Join a 37 kW motor to a screw compressor's air end and keep their shafts in line. 200 a year.

Datum: the motor's flange face, on the shaft axis.

- Motor: flange 350 across, spigot 250 x 5 high, four 18.5 mm holes on a 300 circle at 45°, bolted from the motor's side. The shaft ends at 110.
- Air end: spigot 130 x 5 high, four M12 threads on a 186 circle at 45°. Its shaft stands 79 mm out of its joint face.
- The coupling between them is 95 in diameter and needs 26 mm between the shaft ends. Fitters want to see it; fingers must stay out.
- An air filter's bracket, about 4 kg in all, sits on a level face 140 above the axis, with two M8 screws at 45 and 85.

Peak torque is 177 Nm. Motor and air end also have feet of their own, on rubber. Warm, oily air.

The length follows from the shafts: 110 + 26 + 79 = 215 mm. What matters then is that both registers share one axis. A casting allows that, because the 250 and 130 mm bores are turned in a single setting. A welded bell would have to be stress-relieved first.

It is sand-cast in grey iron. The bell tapers from 131 to 120 mm in outside radius with a wall of about 12 mm, so pattern and inner sand both draw out.

The flange towards the motor is 20 mm thick and tapped M16 right through. The end wall is also 20 mm, with 13.5 mm holes for M12 screws put in from inside before the motor goes on. Its floor is faced to 208 mm to seat their heads. At 177 Nm each screw sees only 177 / (4 x 0.093) = 476 N across it.

Five slots on each side show the coupling. They are 8 mm wide, too narrow for a finger. A cast pad on top is milled flat for the bracket.

The model, in build123d:

```python
"""Bell housing."""

import math
from collections import namedtuple
from functools import cache
from build123d import *

DRAFT = 2
CAST_R = 4
EDGE_R = 3
STOCK = 3
FLOOR_Z = 220
AXIS_X = 620
ISOLATOR_H = 60
MOTOR_H = 180
MOTOR_FLANGE = 350
MOTOR_SPIGOT = 250
MOTOR_PCD = 300
MOTOR_Y = 975
AXIS_Z = FLOOR_Z + ISOLATOR_H + MOTOR_H
BELL_L, BELL_T, BELL_R, BELL_SPIGOT, BELL_PCD = 215, 20, 120, 130, 186
BELL_MOUTH_R, BELL_WALL, BELL_RECESS, BELL_FLOOR_D, BELL_PAD_Z, BELL_PAD = 131, 11, 6, 208, 140, (56, 105)
SIGHT_SLOT_W, SIGHT_SLOT_X, SIGHT_SLOT_Y = 8, 108, range(78, 160, 20)  # too narrow for a finger
SUCTION_WALL = 60
AIR_FILTER_Y = 1040
TAP_DRILL = {4: 3.3, 5: 4.2, 6: 5, 8: 6.8, 10: 8.5, 12: 10.2, 16: 14}
PITCH = {4: 0.7, 5: 0.8, 6: 1, 8: 1.25, 10: 1.5, 12: 1.75, 16: 2}
CLEAR = {4: 4.5, 5: 5.5, 6: 6.6, 8: 9, 10: 11, 12: 13.5, 16: 17.5}
X, Y, Z = Vector(1, 0, 0), Vector(0, 1, 0), Vector(0, 0, 1)
HOME, FLIP = Location(), Rot(180, 0, 0)


def at(origin, z=Z, x=None):
    """A place whose z axis, and x axis if given, point as named."""
    return Location(Plane(origin=origin, z_dir=z, x_dir=x or (Y if abs(z.X) > 0.99 else X - z * z.X)))


def spot(place, x=0, y=0, z=0):
    return (place * Pos(x, y, z)).position


def way(place, local=Z):
    return spot(place, *local) - place.position


def on(frames, places):
    return [f * p for f in frames for p in places]


def seen_from(frame, places):
    return on([frame.inverse()], places)


def grid(dx, dy, place=HOME):
    """The corners of a rectangle, or the ends of a line if one side is 0."""
    return [place * Pos(x, y) for x in sorted({-dx / 2, dx / 2}) for y in sorted({-dy / 2, dy / 2})]


def circle(d, count, place=HOME, start=45):
    return [place * Rot(0, 0, start + 360 * k / count) * Pos(d / 2, 0) for k in range(count)]


Holes = namedtuple("Holes", "places d depth thread pitch thread_depth flat through", defaults=(0, 0, 0, False, False))


def drilled(d, depth, *places, **how):
    """Holes that go down the z of each place: to a drill's point, flat or through."""
    return Holes(places, d, depth, **how)


def tapped(d, depth, *places, through=False):
    """Metric threads; blind ones are drilled three pitches deeper."""
    return Holes(places, TAP_DRILL[d], depth + 3 * PITCH[d] * (not through), d, PITCH[d], depth, through=through)


ALONG_Y = at((0, 0, 0), Y)
MOTOR = Pos(AXIS_X, MOTOR_Y, AXIS_Z)
AIR_END = MOTOR * Pos(0, BELL_L + SUCTION_WALL, 0)
MOTOR_FLANGE_HOLES = circle(MOTOR_PCD, 4, ALONG_Y * FLIP)
BELL_HOLES = circle(BELL_PCD, 4, at((0, -SUCTION_WALL, 0), -Y))
SIGHT_SLOTS = [[at((side * SIGHT_SLOT_X, y, 0), X * side, Z * side) for y in SIGHT_SLOT_Y] for side in (-1, 1)]
BELL_BORE = [  # the motor's recess, the floor for the screw heads, the air end's register
    *[(MOTOR_SPIGOT / 2 + 1, 0), (MOTOR_SPIGOT / 2, 1), (MOTOR_SPIGOT / 2, BELL_RECESS), (BELL_FLOOR_D / 2, BELL_RECESS), (BELL_FLOOR_D / 2, BELL_L - BELL_T)],
    *[(BELL_SPIGOT / 2, BELL_L - BELL_T), (BELL_SPIGOT / 2, BELL_L - 1), (BELL_SPIGOT / 2 + 1, BELL_L)],
]
BELL_DRILLING = [
    tapped(16, BELL_T, *MOTOR_FLANGE_HOLES, through=True),
    drilled(CLEAR[12], BELL_T, *seen_from(MOTOR, on([AIR_END], on(BELL_HOLES, [FLIP]))), through=True),
]
FILTER_BRACKET = Pos(AXIS_X, AIR_FILTER_Y, AXIS_Z + BELL_PAD_Z)
FILTER_BRACKET_HOLES = grid(0, 40, FILTER_BRACKET)
BELL_DRILLING += [tapped(8, 15, *seen_from(MOTOR, FILTER_BRACKET_HOLES))]
CUT = Mode.SUBTRACT


def block(x, y, z, place=HOME, mode=Mode.ADD):
    """A box; each size is a range, or a length about the middle."""
    spans = [s if isinstance(s, tuple) else (-s / 2, s / 2) for s in (x, y, z)]
    with Locations(place * Pos(*(sum(s) / 2 for s in spans))):
        Box(*(abs(b - a) for a, b in spans), mode=mode)


def turned(points, place=HOME, mode=Mode.ADD):
    """A profile of (radius, z), revolved about the z of the place. A third size rounds that corner."""
    with BuildSketch(Plane(place * Rot(90, 0, 0))) as profile:
        Polygon(*(p[:2] for p in points), align=None)
        for r, z, corner in (p for p in points if len(p) > 2):
            fillet(profile.vertices().sort_by_distance((r, z))[0], corner)
    revolve(profile.sketch, Axis(place.position, way(place)), mode=mode)


def drill(*patterns):
    for holes in patterns:
        r, point = holes.d / 2, 0 if holes.flat or holes.through else 0.3 * holes.d
        thread = [(holes.thread / 2, 0), (holes.thread / 2, -holes.thread_depth)] if holes.thread else []
        core = [(r, -holes.thread_depth), (r, -holes.depth)] if holes.depth > holes.thread_depth else []
        with BuildPart() as hole:
            turned([(0, 0), *thread, *core, (0, -holes.depth - point)])
        with Locations(*holes.places):
            add(hole.part, mode=CUT)


def faced(place, size=(1000, 1000)):
    """Takes off the stock that stands over a machined face."""
    block(*size, (0, 6 * STOCK), place, CUT)


def lean(length, angle=DRAFT):
    """How far a wall with draft leans over a length."""
    return length * math.tan(math.radians(angle))


def drafted(outline, length, place=HOME, mode=Mode.ADD, angle=DRAFT, edge=0):
    """A sketch, extruded with draft along the z of the place; its far edge may be rounded."""
    with BuildPart() as boss:
        extrude(outline, length, taper=angle)
        if edge:
            fillet(boss.faces().sort_by(Axis.Z)[-1].edges(), edge)
    with Locations(place):
        add(boss.part, mode=mode)


def blend(radius=CAST_R):
    """Fillets the edges where the last feature meets the casting."""
    fillet(edges(Select.NEW), radius)


@cache
def bell_casting():
    """Parted at the motor's flange; the bell leaves its own core."""
    rim, floor, end = MOTOR_FLANGE / 2, BELL_L - BELL_T - STOCK, BELL_L + STOCK
    eye = BELL_SPIGOT / 2 - STOCK
    with BuildSketch() as seat:
        with Locations((0, -BELL_PAD_Z - 2 * STOCK)):
            RectangleRounded(BELL_PAD[0], 40, 8, align=(Align.CENTER, Align.MIN))
    with BuildPart() as part:
        turned([(0, -STOCK), (rim, -STOCK), (rim - lean(BELL_T + STOCK), BELL_T, EDGE_R), (BELL_MOUTH_R, BELL_T, 2 * CAST_R), (BELL_R, end), (0, end)], ALONG_Y)
        drafted(seat.sketch, BELL_PAD[1], ALONG_Y, edge=EDGE_R)
        blend()
        inside = [(BELL_MOUTH_R - BELL_WALL, -STOCK), (BELL_R - BELL_WALL, floor, CAST_R), (eye, floor), (eye - lean(end - floor), end)]
        turned([(0, -STOCK), *inside, (0, end)], ALONG_Y, CUT)
    return part.part


casting = bell_casting()
with BuildPart() as part:
    add(casting)
    faced(ALONG_Y * FLIP)
    faced(ALONG_Y * Pos(0, 0, BELL_L))
    faced(Pos(0, 0, BELL_PAD_Z), (2 * BELL_PAD[0], (BELL_T + 6, BELL_L)))
    turned([(0, 0), *BELL_BORE, (0, BELL_L)], ALONG_Y, CUT)
    for slot in SIGHT_SLOTS[0] + SIGHT_SLOTS[1]:
        block(MOTOR_FLANGE, SIGHT_SLOT_W, (0, BELL_R), slot, CUT)
    drill(*BELL_DRILLING)

result = part.part
```
